- Carries a pair of welding electrodes below a sprung slide and moves 6 mm up and down with it.
- Datum: heights from the robot's tool face, down negative, all on one axis.
- Lock nut M6, 7 mm high, from −41 to −34.
- Hollow adjuster, bore 6.6 mm, from −89 to −61; the rod slides through. It can be set 3 mm lower.
- Coil spring, 9.3 mm inside, from −118 to −89.
- Slide block, bore 8 mm, from −141 to −118; two M4 screws press on the rod.
- Fixed lug below it, bore 8.5 mm, to −151.
- Insulating block, threaded M8, from −181 to −200. Live metal lies under it: stay 3 mm away.
- A side knock of 150 N can strike the tips at −229.
- 4,000 a year, near weld spatter.

The side knock decides the steel. Just under the slide block it makes 150 × 88 = 13.2 Nm, or 266 MPa in a rod of 7.96 mm. At the M8 thread's root, where the rod enters the insulating block, the lever is 48 mm and the stress about 270 MPa. Soft stainless could bend, so I use 420, turned, hardened to 34 HRC and ground. The hard surface also resists the points of the two M4 screws, whose burrs would jam the rod in the block.

Full size runs from the lower end to 3 mm above the block, where it centres the spring. Above that a stem of 5.96 mm passes the adjuster with 0.3 mm all round. A 45° cone joins the two.

The rod is 164 mm long. Its lower end stops at −197, 3 mm above the live metal, with 16 mm of thread engaged. The top carries M6 for the nut.

The part in OpenSCAD (millimetres):

```openscad
// Push rod.

$fn = 96;

SLIP = 0.02;
COLUMN_END = -141;
SLIDE = [27, 17, 23];
ROD_D = 8;
ROD_THIN = 6;
ROD_END = -184;
ROD_TOP = -33;
ROD_PILOT = 3;
INSULATOR = [14, 24, 16];
ROD_THREAD = INSULATOR[2] - 3;  // the rod ends inside the insulator, clear of the two live holders under it

SPRING_FOOT = COLUMN_END + SLIDE[2];

// From the top down: M6, the stem, then the rod at full size from the spring's pilot through the slide block to its M8.
module push_rod_section() {
    r = ROD_D / 2 - SLIP;
    thin = ROD_THIN / 2 - SLIP;
    step = SPRING_FOOT + ROD_PILOT;
    low = ROD_END - ROD_THREAD;
    polygon([
        [0, ROD_TOP],
        [thin - 0.7, ROD_TOP],
        [thin, ROD_TOP - 0.7],
        [thin, step + r - thin],
        [r, step],
        [r, low + 0.8],
        [r - 0.8, low],
        [0, low]
    ]);
}

rotate_extrude() push_rod_section();
```
